Under a mowing robot, a sliding carrier with the cutting-height screw needs a rest to sit on and a guide to rise along. Take the screw's axis and the rest's top face as datum: the carrier presses down there with about 80 N, passes on 2 N m from the hand knob, and rises 15.8 mm when the deck meets a hump. The knob, 39 mm across, hangs below and must follow it up. The chassis offers two bosses for 3.9 mm screws, driven from below, 63 mm above the rest, at x +2 mm, y ±29 mm, and a link's yoke, 31 mm long in y, moves between them. It works in wet clippings; 30,000 a year.

Guide and hanger can be the same thing: two round pillars drop from the chassis bosses, and the carrier's sleeves run on them. They stand outside the yoke's path.

Each pillar is 13.6 mm across at the top and widens to 14.9 mm at the foot, which is simply its mould draft. It is hollow, so a screw and its driver go up inside to a 2.5 mm end wall.

The knob's 2 N m puts 2 / 0.058 = 34 N sideways on each pillar. Over some 60 mm this bends the top section with about 10 MPa, easy for glass-filled nylon.

A flat ring, 3 mm thick, ties the feet together and gives the carrier its seat. Its opening is 41 mm, so the 39 mm knob passes through when the carrier rises. One simple two-plate mould forms it all.

CAD program (OpenSCAD, mm):

```openscad
// Screw bracket. Hangs from the chassis on two pillars, which guide the screw's carrier; the ring between their feet lets the knob through.
// Drawn where it sits in the mower: the screw's axis stands at x -122, y 138, and the rest's top face lies at z 100.

$fn = 96;

CLEAR = 4.4;
DRAFT = 0.6;
PILLAR = 13.6;
PILLAR_BORE = 8.8;
FLOOR = 3;
SCREW_AT = [-122, 138];
CARRIER_Z = 100;
BRACKET_SCREWS = [[-120, 109], [-120, 167]];
BRACKET_TOP = 163;
KNOB_D = [34, 39];
eps = 0.01;

low = CARRIER_Z - FLOOR;

// A round boss, pin or hole: d across at z0, narrowing toward z1 by its draft.
module post(at, d, z0, z1, draft = 0) {
    high = abs(z1 - z0);
    translate([at[0], at[1], z0])
        mirror([0, 0, z1 < z0 ? 1 : 0])
            cylinder(h = high, r1 = d / 2, r2 = d / 2 - high * tan(draft));
}

// A hollow pillar takes a screw from below: its outside, and its bore.
module pillar(at, low, top) {
    post(at, PILLAR, top, low - eps, -DRAFT);
}

module pillar_bore(at, low, top) {
    post(at, PILLAR_BORE, top - 2.5, low - 12, -DRAFT);
    post(at, CLEAR, top - 3, top + eps);
}

difference() {
    union() {
        post(SCREW_AT, KNOB_D[1] + 11, low, CARRIER_Z, 1);
        for (at = BRACKET_SCREWS) {
            post(at, PILLAR + 8, low, CARRIER_Z, 1);
            pillar(at, CARRIER_Z, BRACKET_TOP);
        }
    }
    post(SCREW_AT, KNOB_D[1] + 2, low - eps, CARRIER_Z + eps, -1);
    for (at = BRACKET_SCREWS)
        pillar_bore(at, CARRIER_Z, BRACKET_TOP);
}
```
